- Purpose: the last housing of a robot's wrist. It turns about y and encloses the motor of the tool axis (z). Datum: where these axes meet.
- Wrist reducer output at y = -56: hub 46 mm, six M5 on a 32 mm circle. Its fixed body is 63 mm wide and ends at y = -59. Screw heads reach y = -78 inside a fixed barrel of 80 mm bore, which ends at y = -66.
- A fixed 15 mm tube for leads comes through on the y axis to y = -42. It carries the lead spool, whose neck, 18.5 mm wide, starts at y = -53.
- Lead cup: seat 50 mm at y = -48, two M3 on 40; the cup is 55 mm wide and goes in from +y.
- Tool drive plate at z = -73: spigot 64 mm, four M4 on 78 x 58. Its motor, 40 mm square, reaches z = 39; the motor's sockets stand out on the +y side to y = 29, over a width of 24 mm.
- Round cap at y = 40: spigot 56 mm, rim 76, six M3 on 67.
- 4 mm zero pin from -z at y = -71.
- Loads: 70 N m about y, 44 N m about z.
- 300 a year.

The housing hangs at the end of the arm, so it should be a thin shell: A356, sand cast on one core, with walls of 5 mm, finished in three set-ups.

The body is 100 mm wide and 80 mm thick, round on top, and closes over the motor. A boss 74 mm across reaches 10 mm into the fixed barrel, with 3 mm of air all round and 2 mm to the screw heads, so the joint is covered.

Inside the boss a web 8 mm thick lies on the reducer's output. Six M5 at 9 kN hold 6 × 9,000 × 0.15 × 0.016 = 130 N m, against 70. A 20 mm hole clears the neck of the fixed spool by 0.75 mm all round. The cast room round the cup is 62 mm wide, which leaves the boss a wall of about 6 mm.

The cap's 56 mm bore passes the cup with 1 mm to spare, and is in line with the web, so cup and screws are reached straight through it. The 64 mm mouth below lets the motor go in already fixed to its plate, with 0.6 mm to spare at the corners of its sockets.

The model, in CadQuery:

```python
"""Hand housing."""

import math
import cadquery as cq

WRIST_SIDE = 140
STOCK = 3        # machining allowance on castings
PRINT = 25       # length of core prints
LEAD = 0.5       # lead-in chamfer of the bores that are fits
PITCH = {3: 0.5, 4: 0.7}
CLEAR = {5: 5.5}
WAVE_17_BODY_D, WAVE_17_HUB_D, WAVE_17_OUTPUT = 63, 46, 34
GAUGE_D = 4
BARREL_END = 74
REDUCER_5_Y = 50
HAND_R, HAND_THICK, HAND_CHAMFER, HAND_WALL, HAND_RISE, HAND_BOTTOM, HAND_BLEND = 50, 80, 11, 5, 2, -73, 14
HAND_BOSS_Y, HAND_BOSS_R, HAND_WEB, HAND_MOUTH = BARREL_END - 10 - WRIST_SIDE, 37, 8, 64
HAND_HUB_Y = REDUCER_5_Y + WAVE_17_OUTPUT - WRIST_SIDE
HAND_ZERO_Y = BARREL_END - 5 - WRIST_SIDE
CAP_D = 76
CAP_BORE = 56
CUP_SEAT, CUP_ROOM = 50, 62                      # the lead cup's seat on the web, and the cast room round it


def spin(points, plane="XY"):
    """Revolves (radius, height) about the plane's own y: Y on XY, Z on XZ."""
    return cq.Workplane(plane).polyline(points).close().revolve(360, (0, 0, 0), (0, 1, 0))


def tapped(d, depth):
    """The cutter of a blind tapped hole, mouth at the origin; it ends in the drill's point."""
    r, core, deep = d / 2, (d - PITCH[d]) / 2, depth + 2 * PITCH[d]
    point = deep + core * math.tan(math.radians(20))
    return spin([(0, 0.5), (r, 0.5), (r, -depth), (core, -depth), (core, -deep), (0, -point)], "XZ").val()


def hand_section(inset, y, bottom):
    """The round-topped outline of the hand housing at y, with draft on its bottom."""
    r = HAND_R - inset
    return (
        cq.Workplane("XZ", origin=(0, y, 0))
        .moveTo(-r, bottom)
        .lineTo(0, bottom - 1)
        .lineTo(r, bottom)
        .lineTo(r, HAND_RISE)
        .tangentArcPoint((0, HAND_RISE + r), relative=False)
        .tangentArcPoint((-r, HAND_RISE), relative=False)
        .close()
        .val()
    )


def hand_loft(sections, bottom):
    wires = [hand_section(inset, y, bottom) for inset, y in sections]
    return cq.Workplane(obj=cq.Solid.makeLoft(wires, True)).clean()


def hand_outside():
    half, bottom = HAND_THICK / 2, HAND_BOTTOM - STOCK
    body = hand_loft([(HAND_CHAMFER, -half), (0, HAND_CHAMFER - half), (0, half - HAND_CHAMFER), (HAND_CHAMFER, half)], bottom)
    body = (
        body.edges()
        .filter(lambda e: abs(abs(e.Center().y) - half + HAND_CHAMFER) < 0.1 and e.Center().z > bottom + 1)
        .fillet(HAND_BLEND)
    )
    boss = spin([
        (0, HAND_BOSS_Y - STOCK), (HAND_BOSS_R, HAND_BOSS_Y - STOCK),
        (HAND_BOSS_R + 0.3, -half - 1), (HAND_BOSS_R + 1.8, -half), (0, -half)])
    return body.union(boss)


def hand_core():
    half, bottom = HAND_THICK / 2 - HAND_WALL, HAND_BOTTOM + 13
    body = hand_loft([(HAND_WALL + 8, -half), (HAND_WALL, 8 - half), (HAND_WALL, half - 8), (HAND_WALL + 6, half - 5)], bottom)
    mouth = (
        cq.Workplane("XY", origin=(0, 0, HAND_BOTTOM - PRINT))
        .circle(HAND_MOUTH / 2 - STOCK)
        .extrude(bottom - HAND_BOTTOM + PRINT)
    )
    room_y = HAND_HUB_Y + HAND_WEB + 2
    room = spin([
        (0, room_y), (CUP_ROOM / 2, room_y), (CUP_ROOM / 2 + 1, -half),
        (CAP_BORE / 2 - STOCK, 0), (CAP_BORE / 2 - STOCK - 1, half + PRINT), (0, half + PRINT)])
    room = room.faces("<Y").edges().fillet(3)
    return body.union(mouth).union(room)


# Each end is faced and its stepped bores cut; the fits get a lead-in.
front = HAND_THICK / 2
hub_r, body_r = WAVE_17_HUB_D / 2, WAVE_17_BODY_D / 2 + 1
reducer_seat = spin([
    (0, HAND_BOSS_Y - STOCK - 1), (HAND_BOSS_R + 2, HAND_BOSS_Y - STOCK - 1), (HAND_BOSS_R + 2, HAND_BOSS_Y),
    (body_r, HAND_BOSS_Y), (body_r, HAND_HUB_Y - 2),
    (hub_r + LEAD, HAND_HUB_Y - 2), (hub_r, HAND_HUB_Y - 2 + LEAD), (hub_r, HAND_HUB_Y), (0, HAND_HUB_Y)])
cap_seat = spin([
    (0, front + STOCK + 1), (CAP_D / 2 + 2, front + STOCK + 1), (CAP_D / 2 + 2, front),
    (CAP_BORE / 2 + LEAD, front), (CAP_BORE / 2, front - LEAD), (CAP_BORE / 2, front - 10),
    (CUP_SEAT / 2, front - 10), (CUP_SEAT / 2, HAND_HUB_Y + HAND_WEB), (0, HAND_HUB_Y + HAND_WEB)])
plate_seat = spin([
    (0, HAND_BOTTOM - STOCK - 1), (62, HAND_BOTTOM - STOCK - 1), (62, HAND_BOTTOM),
    (HAND_MOUTH / 2 + LEAD, HAND_BOTTOM), (HAND_MOUTH / 2, HAND_BOTTOM + LEAD),
    (HAND_MOUTH / 2, HAND_BOTTOM + 14), (0, HAND_BOTTOM + 14)], "XZ")

part = hand_outside().cut(hand_core()).cut(reducer_seat).cut(cap_seat).cut(plate_seat)

# Through the web: the reducer's output bolts, the middle hole and the lead cup's screws
part = (
    part.copyWorkplane(cq.Workplane("XZ", origin=(0, HAND_HUB_Y, 0)))
    .polarArray(32 / 2, 0, 360, 6)
    .hole(CLEAR[5], HAND_WEB + 0.5)
    .pushPoints([(0, 0)])
    .hole(20, HAND_WEB + 0.5)
    .pushPoints([(0, 20), (0, -20)])
    .hole(3, HAND_WEB + 0.5)
)

# Tapped holes of the cap and the plate
cap_screw = tapped(3, 6.5)
plate_screw = tapped(4, 8.5)
part = (
    part.copyWorkplane(cq.Workplane(cq.Plane((0, front, 0), (1, 0, 0), (0, 1, 0))))
    .polarArray(67 / 2, 0, 360, 6)
    .cutEach(lambda loc: cap_screw.moved(loc), True)
)
part = (
    part.copyWorkplane(cq.Workplane(cq.Plane((0, 0, HAND_BOTTOM), (1, 0, 0), (0, 0, -1))))
    .rarray(78, 58, 2, 2)
    .cutEach(lambda loc: plate_screw.moved(loc), True)
)

# Gauge hole through the underside of the boss
zero = cq.Workplane("XY", origin=(0, HAND_ZERO_Y, -HAND_BOSS_R - 0.5)).circle(GAUGE_D / 2).extrude(6)

result = part.cut(zero)
```
